A wheel axle leaves a sealed case of an underwater crawler here. This part holds the axle's outer bearing and its seals. Heights run outward from the case cover's outer face.

- Cover: 8 thick, bore 62, six holes for M5 screws from inside on a 72 circle. An O-ring of 2.5 cord lies in its face, in a groove from 85.2 to 91.8 diameter.
- Bearing 6205 (52 outside, 15 wide) from -2 to 13. Its inner ring turns; its outer ring needs 0.3 of float.
- Two shaft seals 30 × 42 × 7 on the 30 mm axle, outside the bearing. Water presses them inward.
- A V-ring for a 56 mm seat, its body from 24 to 29.5, runs on the wheel hub's back at 31.
- Load: 3 kN radial, 850 N axial; 0.2 MPa of brackish water.
- 48 a year.

Everything here is round and shares one axis, so the carrier is turned from 6061 bar. At 3 kN the bearing presses on its seat with only 3000/(52 × 15) = 3.8 MPa, so aluminium is enough.

A 61.95 spigot, 6 long, centres the part in the cover. The bearing seat runs through it and ends in a step at 13.3, which gives the 0.3 of float. Beyond the step the bore is relieved by 0.5, so nothing touches the turning inner ring.

A web 1.7 thick with a 33 hole follows. The water pushes the seals against it with about 0.2 × 679 mm² = 136 N. Both seals then fit in a 42 bore up to the end at 30, which leaves 1 to the hub.

The 96 flange covers the O-ring groove. Its six M5 threads are blind and lie inside the O-ring, so no screw makes a leak path. The 56 nose is the V-ring's seat.

CAD program (CadQuery, mm):

```python
"""Bearing carrier."""

from math import radians, tan
import cadquery as cq

PITCH = {3: 0.5, 4: 0.7, 5: 0.8, 6: 1, 8: 1.25, 10: 1.5, 12: 1.5, 16: 1.5}  # M12 and M16 are fine threads
SLIP = 0.05  # clearance of a spigot, off the shaft
LEAD = 0.5  # lead-in chamfer
CASE_X, CASE_T, COVER_T = 80, 46, 8
COVER_X = CASE_X + CASE_T
SIDE_X = COVER_X + COVER_T
BEARING_D = 52
BEARING_W = 15
BEARING_LIP, BEARING_SPAN = 2, 50
INNER_BEARING_X = CASE_X + BEARING_LIP
OUTER_BEARING_X = INNER_BEARING_X + BEARING_SPAN
SHOULDER_X = OUTER_BEARING_X + BEARING_W
SEAL_D = 42
SEAL_W = 7
SEAL_WEB_D, BEARING_FLOAT = 33, 0.3  # the water presses the seals onto a web
END_GAP = 0.5
CARRIER_D, CARRIER_FLANGE_T, CARRIER_SPIGOT_D, CARRIER_SPIGOT_L, CARRIER_NOSE_D, CARRIER_L = 96, 14, 62, 6, 56, 30
CARRIER_SCREW_R = 36
LIP_D = 46


def tapped_hole(m, depth):
    core = round(m - PITCH[m], 1)
    drilled = depth + 2 * PITCH[m]
    return (
        cq.Workplane("XZ")
        .polyline([
            (0, 0), (m / 2, 0), (m / 2, depth), (core / 2, depth),
            (core / 2, drilled), (0, drilled + core / 2 / tan(radians(59))),
        ])
        .close()
        .revolve(360, (0, 0, 0), (0, 1, 0))
        .val()
    )


CARRIER_STEP = SHOULDER_X - SIDE_X + BEARING_FLOAT
SEAL_DEPTH = END_GAP + 2 * SEAL_W

# flange, nose and spigot
carrier = (
    cq.Workplane("XY")
    .circle(CARRIER_D / 2).extrude(CARRIER_FLANGE_T)
    .faces("<Z").edges().chamfer(LEAD)
    .faces(">Z").edges().chamfer(1)
    .faces(">Z").workplane().circle(CARRIER_NOSE_D / 2).extrude(CARRIER_L - CARRIER_FLANGE_T)
    .faces(">Z").edges().chamfer(1)
    .faces("<Z").workplane().circle((CARRIER_SPIGOT_D - SLIP) / 2).extrude(CARRIER_SPIGOT_L)
)

# seats of the seals and the bearing, on either side of the web
carrier = (
    carrier
    .faces(">Z").workplane().hole(SEAL_WEB_D)
    .faces(">Z").workplane().hole(SEAL_D, SEAL_DEPTH)
    .faces("<Z").workplane().hole(LIP_D, CARRIER_SPIGOT_L + CARRIER_STEP + END_GAP)
    .faces("<Z").workplane().hole(BEARING_D, CARRIER_SPIGOT_L + CARRIER_STEP)
    .faces("<Z").edges().chamfer(LEAD)
    .faces(">Z").edges(cq.selectors.RadiusNthSelector(0)).chamfer(LEAD)
)

# screw holes, from below
screw_hole = tapped_hole(5, 9.5)
screw_holes = (
    cq.Workplane("XY")
    .polarArray(CARRIER_SCREW_R, 0, 360, 6)
    .eachpoint(lambda loc: screw_hole.moved(loc))
)

result = carrier.cut(screw_holes)
```
